- Ties two steel posts of a lift column together and carries the lift screw's thrust, with a gear motor hanging below.
- Datum: the screw's axis.
- Posts: tube 40 x 50 mm with 8 mm corners. Inner faces 130 mm left and right; they reach from 6.5 mm ahead to 43.5 mm behind.
- On top sits a bearing housing of 60 mm diameter. The motor below has M5 threads on a 32 mm square. The screw's 12 mm end passes between them.
- Rail blocks travel past both ends: inner sides at 128 mm, from 9.6 to 35 mm ahead.
- Leads with plugs already fitted pass through: a band 5 x 20 mm, 105 mm right and 14 to 34 mm behind; two 3 mm leads, 108 mm left and 20 mm behind.
- Load: 2,000 N down, 3 N m of torque.
- 60 a year.

The posts are steel, so I take S235 plate and weld it between them. Laser cutting gives the whole outline, and the four 5.5 mm holes are drilled.

From front to rear it runs from 31 mm ahead, just past the bearing housing, to 35.5 mm behind, where the posts' corner radius begins and the weld would lose its flat. The front corners are cut back to 125 mm, so the rail blocks pass with 3 mm to spare.

The leads have their plugs on, so holes won't do. Two 18 mm slots open to the rear, and the leads are laid in.

Thickness is 10 mm. At the 24 mm centre hole 42.5 mm of width is left. Even if the welds clamped nothing, 2,000 x 260/4 over 42.5 x 10²/6 gives 184 MPa, below the 235 MPa yield. With ends held fast the centre sees half that, but each weld then takes 2,000 x 260/8 = 65,000 N mm. The narrowest neck, between the left slot and the front corner, is 22 mm wide and lies 11 mm from the weld: 65,000 - 1,000 x 11 over 22 x 10²/6 gives 147 MPa, which also stays below yield.

CAD program (FreeCAD, mm):

```python
"""Cross plate."""

import FreeCAD as App
import Part
from FreeCAD import Vector

CLEAR = {3: 3.4, 4: 4.5, 5: 5.5, 6: 6.6, 8: 9, 10: 11, 12: 12.5}
POST_X = 150
POST_W = 40
POST_D = 50
POST_R = 8
POST_STOCK = 1.5
POST_BACK = POST_D - POST_STOCK
SCREW_Y = 5
CROSS_T = 10
CROSS_FRONT = -26
CROSS_NOTCHES = [(105, 25), (-108, 25)]
THRUST_PITCH = 32


def corners(width, height, centre=(0, 0)):
    return [(centre[0] + i * width / 2, centre[1] + j * height / 2) for i in (-1, 1) for j in (-1, 1)]


def slot(x, y, spacing, width, height):
    """An upright slot along y, centred on (x, y), with its end centres the spacing apart."""
    r = width / 2
    low, high = y - spacing / 2, y + spacing / 2
    a, b = Vector(x - r, low, 0), Vector(x + r, low, 0)
    c, d = Vector(x + r, high, 0), Vector(x - r, high, 0)
    outline = Part.Wire([
        Part.Arc(a, Vector(x, low - r, 0), b).toShape(),
        Part.LineSegment(b, c).toShape(),
        Part.Arc(c, Vector(x, high + r, 0), d).toShape(),
        Part.LineSegment(d, a).toShape(),
    ])
    return Part.Face(outline).extrude(Vector(0, 0, height))


THRUST_BOLTS = corners(THRUST_PITCH, THRUST_PITCH)

width = 2 * POST_X - POST_W
plate = Part.makeBox(width, POST_BACK - POST_R - CROSS_FRONT, CROSS_T, Vector(-width / 2, CROSS_FRONT - SCREW_Y, 0))

cuts = []
for side in (-1, 1):
    cuts.append(Part.makeBox(50, 40, CROSS_T, Vector(side * POST_X - 25, -SCREW_Y - 1 - 40, 0)))  # the rail blocks pass here
cuts.append(Part.makeCylinder(24 / 2, CROSS_T))
for x, y in CROSS_NOTCHES:
    cuts.append(slot(x, y + 15 - SCREW_Y, 30, 18, CROSS_T))  # the leads are laid in from behind, with their plugs on
for x, y in THRUST_BOLTS:
    cuts.append(Part.makeCylinder(CLEAR[5] / 2, CROSS_T, Vector(x, y, 0)))

result = plate.cut(cuts).removeSplitter()
Part.show(result)
```
